- Sits between a disc spring and an adjusting nut. It must stop the nut from dragging the spring round, and must lock the nut once it is set.
- Barrel through the middle: 34.95 mm, with two flats 30.6 mm apart, partly threaded M35 x 1.5. The piece slides along it.
- Nut: hexagon, 50 mm across flats, 9.5 mm high. It needs a locking position at least every 30 degrees.
- Spring: its inner rim presses at about 36 mm across, with up to 3.6 kN.
- Turning the nut drags on this piece with up to 11 N m.
- Room: 65 mm across, 1.2 mm thick.
- The fitter has only hand tools, and no loose extra piece may be needed.
- 10,000 a year, for dry indoor use.

The lock has to be made by hand on site, so the washer carries tabs that the fitter folds up against the nut. That calls for soft steel: DC01 strip 1 mm thick, pierced and blanked in one die, then zinc plated.

Six flats on the nut and twelve tabs line up every 30 degrees. The tabs spring from a body 50.5 mm across, just outside the nut's 50 mm, so a tab folds close against a flat. Each is 6.5 mm wide and stands out 3.75 mm, to 58 mm across. Corners are rounded by 0.5 mm.

The hole is 35.3 mm round and 30.8 mm across its flats, so it slides over the thread but cannot turn. The drag of 11 N m puts about 11 / (2 x 0.0084) = 650 N on each flat. The clamp force needs no stiffness here, because the nut backs the washer right behind the spring's rim.

CAD program (build123d, mm):

```python
"""Lock washer."""

from build123d import *

OUTER_D = 65
THREAD_D = 35
FLATS = 30.8
FREE_BORE = THREAD_D + 0.3  # the washer slides over the thread
HOLE_CORNER = 1  # leaves the flats of the hole as wide as the barrel's
WASHER_D, WASHER_ROOT_D, WASHER_T = 58, 50.5, 1
TABS, TAB_W, TAB_ROUND = 12, 6.5, 0.5


def two_flat_hole(flats=FLATS):
    """Slides along the barrel, and turns with its flats."""
    with BuildSketch() as hole:
        Circle(FREE_BORE / 2)
        Rectangle(OUTER_D, flats, mode=Mode.INTERSECT)
        fillet(hole.vertices().filter_by(lambda v: abs(v.Y) > FLATS / 4), HOLE_CORNER)
    return hole.sketch


def washer_outline():
    with BuildSketch() as star:
        Circle(WASHER_ROOT_D / 2)
        with PolarLocations(WASHER_ROOT_D / 2, TABS, start_angle=180 / TABS):
            Rectangle(WASHER_D - WASHER_ROOT_D, TAB_W)
        fillet(star.vertices(), TAB_ROUND)
    return star.sketch


with BuildPart() as washer:
    extrude(washer_outline(), WASHER_T)
    extrude(two_flat_hole(), WASHER_T, mode=Mode.SUBTRACT)

result = washer.part
```
